A splashed, ethanol-wiped bench shaker (IP21, 3,000 a year) needs an earthed cover that bears only fingertips. From the bench under its platform's middle (y rearward), the tub's rim is about 150 mm wide at the nose and 214 mm behind, ends at y 115, and lies at z 86 and 13 mm under a 19° slope rising from y -202.5, z 66.5; a 1.3 x 3 mm lip stands 1.6 mm inside, and screw seats at (±78, -103) and (±38, 68) lie at z 77.5. Flush glass, 4 mm with its tape, has corners (±75, 6.5), (±92.5, 21.5) and (±95.7, 92) up the slope, backed by a display and key board; a 112 x 94 mm heat sink circles by 1.5 mm about (0, 1.5) under a frame edge at z 109.5, with a 3 mm rubber ring between, and 13.4 x 4.4 mm contact pads sit at (±25.5, 102.5).

Bosses, spill edges and an earthed shell come in one shot if the cover is die-cast in A380, with walls of about 3 mm. Its skirt laps the tub's lip by 2 mm with 0.4 mm of play sideways, so spills run past the seam. The recess ends 3.5 mm above the tub's rim, which leaves 0.5 mm over the lip; at the lip's own 3 mm there would be no play in height, and paint and casting scatter could hold the bosses off their seats. Four 9 mm bosses hang down to the screw seats and are tapped M4 from below, which keeps screw holes off the top.

The glass lies in a 4 mm bed with 0.3 mm of play, on a ledge round an open window. The die pulls upright, so the bed's rear wall would lean in by 4 x tan 19° = 1.4 mm; it is milled square.

The deck lies at 105.5 mm, which leaves 1 mm between rubber ring and frame. A 2.5 mm dam round the 123 x 101 mm opening places the ring and holds back spills. Front and rear, the sink keeps (101 - 94) / 2 - 1.5 = 2 mm. A fifth boss takes the earth screw.

CAD program (CadQuery, mm):

```python
"""Upper housing."""

import math
import cadquery as cq

WALL, DRAFT, EDGE = 3, 1.5, 4.5
HALF_WIDTH, SIDE_LEAN = 107, 3  # at the seam
BOTTOM, SHOULDER, DECK, BAND = 9, 99, 105.5, 12
SEAM = SHOULDER - BAND
SHADOW = 1
LIP_IN = 1.6
LIP_H = 3
LIP_PLAY = 0.4
LIP_ROOM = 0.5  # over the lip, so that the cover rests on its bosses alone
NOSE_Y, NOSE_Z, SLOPE, BLEND = -202.5, 66.5, 19, 40
NOSE_HALF, NOSE_R, CHAMFER, CHAMFER_LEAN = 78, 15, 41, 7
BILGE_X, BILGE_LEAN, BILGE_TAPER = 98.5, 12, 0.6  # the facet under the crease of each side
REAR, HEEL_Y, HEEL = 115, 79, 35
DECK_HALF, DECK_FRONT, DECK_R = 91, -83.5, 9
COVE = [(-0.5, 10.5), (1, 6), (3.3, 2.7), (6.5, 0)]  # height over the shoulder, and spread
SLOT_Y, SLOT_L, SLOT_W, SLOT_DEPTH = -78, 15, 2, 1.8
WELLS = [(-78, -103), (78, -103), (-38, 68), (38, 68)]  # case screws
WELL_TOP = 79
WELL_SOCKET = 1.5
BOSS_D = 9
COVER_STUD = (-72, 98, 93)  # earth of the upper housing
PANEL = cq.Plane(cq.Vector(0, NOSE_Y, NOSE_Z), cq.Vector(1, 0, 0),
                 cq.Vector(0, -math.sin(math.radians(SLOPE)), math.cos(math.radians(SLOPE))))
GLASS = [(75, 6.5), (92.5, 21.5), (95.7, 92)]  # corners of the right half
GLASS_R = 2
GLASS_T = 3
GLASS_PLAY = 0.3
TAPE_T = 1
BED = GLASS_T + TAPE_T
LEDGE = [(72, 10.5), (86, 22.5), (86, 89)]
SCREEN_Y = 52.5
DISPLAY, DISPLAY_Y, DISPLAY_PLAY = (105.5, 67.2, 5), SCREEN_Y + 2.6, 0.5  # the standard 4.3 inch module, its wide margin to the rear
SQUARED = [(GLASS[-1][0] + GLASS_PLAY - GLASS_R - 0.1, GLASS[-1][1] + GLASS_PLAY - GLASS_R, BED),  # half length, y and depth of two passes of a cutter, along the rear of the glass
           (DISPLAY[0] / 2 + 1, DISPLAY_Y + DISPLAY[1] / 2 + DISPLAY_PLAY - GLASS_R, BED + WALL + 0.5)]  # and of the display
THROW = 1.5  # 3 mm orbit; as drawn the platform stands furthest forward
PLATE = (120, 73.5)
SINK_L = 94
OPENING = (PLATE[0] + 3, SINK_L + 2 * THROW + 4, 2)  # in the deck
DAM, DAM_H = [size + 3.5 for size in OPENING[:2]] + [3.75], 2.5  # cast round the opening; it keeps spills out and places the kerb
TARGETS = [(-25.5, 102.5), (25.5, 102.5)]
TARGET = (16, 7)
PITCH = {3: 0.5, 4: 0.7, 5: 0.8, 6: 1}
M4_THREAD = 8
BOSS_THREAD = 10.5


def tan(degrees):
    return math.tan(math.radians(degrees))


def both_halves(corners):
    return corners + [(-x, y) for x, y in reversed(corners)]


def outline(corners, radius):
    """A symmetric outline with round corners, from the corners of its right half."""
    wire = cq.Wire.makePolygon([cq.Vector(x, y, 0) for x, y in both_halves(corners)], close=True)
    return wire.fillet2D(radius, wire.Vertices())


def rounded(width, height, radius):
    return cq.Sketch().rect(width, height).vertices().fillet(radius)


def tapered(origin, width, height, radius, length, draft):
    """A rounded prism that stands on the origin and narrows by the draft (widens, if that is negative)."""
    less = abs(length) * tan(draft)
    top = rounded(width - 2 * less, height - 2 * less, radius - less if radius - less > 0.2 else radius)
    return (
        cq.Workplane(origin=origin)
        .placeSketch(rounded(width, height, radius), top.moved(cq.Location((0, 0, length))))
        .loft()
    )


def post(d, height, draft=DRAFT):
    """A drafted boss or core pin, d across at z = 0, that grows towards z = height."""
    wide = d / 2 + abs(height) * tan(draft)
    return cq.Solid.makeCone(d / 2, wide, abs(height), cq.Vector(0, 0, 0), cq.Vector(0, 0, 1 if height > 0 else -1))


def tapped(d, depth):
    """A blind thread from z = 0 up, with the drilled hole 1.6 pitches deeper and the drill's point."""
    core, end = (d - PITCH[d]) / 2, depth + 1.6 * PITCH[d]
    return (
        cq.Workplane("XZ")
        .polyline([(0, 0), (0, end + core * tan(31)), (core, end), (core, depth), (d / 2, depth), (d / 2, 0)])
        .close()
        .revolve(360, (0, 0, 0), (0, 1, 0))
        .val()
    )


def at_wells(solid, z):
    """The solid at each of the case screws."""
    return cq.Workplane(origin=(0, 0, z)).pushPoints(WELLS).eachpoint(lambda loc: solid.moved(loc))


def trimmed(body, origin, normal, inset=0):
    """The body without all that lies beyond a plane, which is first moved inwards by inset."""
    plane = cq.Plane(cq.Vector(origin), None, cq.Vector(normal))
    return body.cut(cq.Workplane(plane).workplane(offset=-inset).rect(1000, 1000).extrude(1000))


def below(drop):
    """All that lies this far or more under the sloping front and the shoulder."""
    nose = PANEL.toWorldCoords((0, -60, -drop))
    knee = nose.y + (SHOULDER - drop - nose.z) / tan(SLOPE)
    return (
        cq.Workplane("YZ")
        .polyline([(nose.y, -50), (180, -50), (180, SHOULDER - drop), (knee, SHOULDER - drop), (nose.y, nose.z)])
        .close()
        .extrude(170, both=True)
        .edges(cq.selectors.NearestToPointSelector((0, knee, SHOULDER - drop)))
        .fillet(BLEND - drop)
    )


def hull(inset):
    """The faceted body of both housing shells with its round edges, less inset all round."""
    facets = [(PANEL.origin, PANEL.yDir * -1), ((0, 0, BOTTOM), (0, 0, -1)),
              ((0, REAR, SEAM), (0, 1, -tan(DRAFT))),  # outside of the rear wall
              ((0, HEEL_Y, BOTTOM), (0, tan(HEEL), -1))]
    for s in (-1, 1):
        chamfer = (s * tan(CHAMFER), -1, -tan(CHAMFER_LEAN) * math.hypot(1, tan(CHAMFER)))
        facets += [((s * HALF_WIDTH, 0, SEAM), (s, 0, -tan(SIDE_LEAN))),
                   ((s * BILGE_X, 0, BOTTOM), (s, tan(BILGE_TAPER), -tan(BILGE_LEAN))),
                   (PANEL.toWorldCoords((s * NOSE_HALF, 0, 0)), PANEL.toWorldCoords(chamfer) - PANEL.origin)]
    body = below(EDGE)
    for origin, normal in facets:
        body = trimmed(body, origin, normal, EDGE)
    body = body.faces(cq.selectors.ParallelDirSelector(PANEL.yDir)).edges("not |X").fillet(NOSE_R - EDGE)
    skin = body.solids().val().shell([], EDGE - inset)
    outside = max(skin.Shells(), key=lambda shell: shell.Area())
    return cq.Workplane(obj=cq.Solid.makeSolid(outside))


def over_rim(inset, height):
    """The tub's top, less inset all round, raised straight up."""
    top = hull(inset).intersect(below(BAND + SHADOW)).faces().filter(lambda face: face.normalAt().z > 0.9).vals()
    first, *rest = [cq.Solid.extrudeLinear(face.translate(cq.Vector(0, 0, -0.5)), cq.Vector(0, 0, height + 0.5)) for face in top]
    return first.fuse(*rest)


def deck(inset):
    """The raised deck with its cove, which runs out at the rear wall."""
    sections = [
        rounded(2 * (DECK_HALF + spread) - inset, 3 * REAR, DECK_R + spread / 2).moved(
            cq.Location((0, DECK_FRONT - spread + inset / 2 + 1.5 * REAR, SHOULDER + height - inset)))
        for height, spread in COVE
    ]
    wires = [face.outerWire() for section in sections for face in section]
    solid = cq.Workplane(obj=cq.Solid.makeLoft(wires))
    solid = solid.union(cq.Workplane().placeSketch(sections[0]).extrude(1 - EDGE))
    solid = trimmed(solid, (0, REAR - 0.1 - 1.2 * inset, SHOULDER - EDGE), (0, 1, tan(DRAFT)))
    return solid.faces(">Z").edges().fillet(1.5)


def panel_core(corners, radius, depth):
    """A drafted recess in the slope, with this outline and some play; the rear wall is cast upright, and meets the outline at the surface."""
    *front, (x, y) = corners
    wires = []
    for rise in (0, depth + 2):
        wire = outline([*front, (x, y + (rise - depth - 1.2) * tan(SLOPE))], radius)
        wire = wire.offset2D(GLASS_PLAY + rise * tan(2))[0]
        wires.append(wire.moved(cq.Location((0, 0, rise - depth))))
    return cq.Solid.makeLoft(wires).moved(PANEL.location)


def top_cores():
    """What the die forms from above: the bed of the glass, its window, the platform's opening and holes for the contact pads."""
    return [panel_core(GLASS, GLASS_R, BED), panel_core(LEDGE, 3, BED + WALL + 0.5),
            tapered((0, THROW, DECK - WALL - 0.5), *OPENING, WALL + DAM_H + 1, -2),
            *[tapered((x, y, DECK - WALL - 0.5), TARGET[0] - 2.1, TARGET[1] - 2.1, 2, WALL + 1, -2) for x, y in TARGETS]]


def upper_casting():
    plan = [(NOSE_HALF - 3, NOSE_Y + 7), (HALF_WIDTH - 4, NOSE_Y + 33), (HALF_WIDTH - 2, -105), (HALF_WIDTH - 2, REAR - 2.2)]
    room = (
        cq.Workplane(obj=outline(plan, 4))
        .toPending()
        .extrude(60, taper=DRAFT)
        .translate((0, 0, 53))
        .intersect(below(WALL))
    )
    room = room.edges().filter(lambda edge: edge.BoundingBox().zmin > 54).fillet(1.5)
    room = room.union(deck(WALL))
    # the ledge under the glass
    ledge = (
        cq.Workplane(PANEL)
        .center(0, GLASS[-1][1] / 2 - 8)
        .rect(240, GLASS[-1][1] + 26)
        .extrude(-BED - WALL, taper=25)
    )
    room = (
        room.cut(ledge)
        .cut(at_wells(post(BOSS_D, DECK - WELL_TOP), WELL_TOP - WELL_SOCKET))
        .cut(post(BOSS_D, DECK - COVER_STUD[2]).moved(cq.Location(COVER_STUD)))
    )
    cover = (
        hull(0)
        .cut(below(BAND))
        .cut(over_rim(LIP_IN - LIP_PLAY, LIP_H + LIP_ROOM))
        .union(deck(0))
        .union(tapered((0, THROW, DECK), *DAM, DAM_H, 2))
        .cut(room)
        .union(at_wells(post(BOSS_D, SHOULDER - WELL_TOP - 1), WELL_TOP - WELL_SOCKET))
        .cut(at_wells(post(2.5, -9, 2), WELL_TOP - WELL_SOCKET + 8))
        .cut(tapered((0, SLOT_Y, DECK - SLOT_DEPTH), SLOT_L, SLOT_W, 0.9, 3, -3))
    )
    for core in top_cores():
        cover = cover.cut(core)
    return cover


cover = upper_casting()
for half, y, depth in SQUARED:
    cover = cover.cut(
        cq.Workplane(PANEL).center(0, y).slot2D(2 * half + 2 * GLASS_R, 2 * GLASS_R).extrude(-depth)
    )
cover = cover.cut(at_wells(tapped(4, BOSS_THREAD), WELL_TOP - WELL_SOCKET))
cover = cover.cut(cq.Workplane(obj=tapped(4, M4_THREAD).moved(cq.Location(COVER_STUD))))

result = cover
```
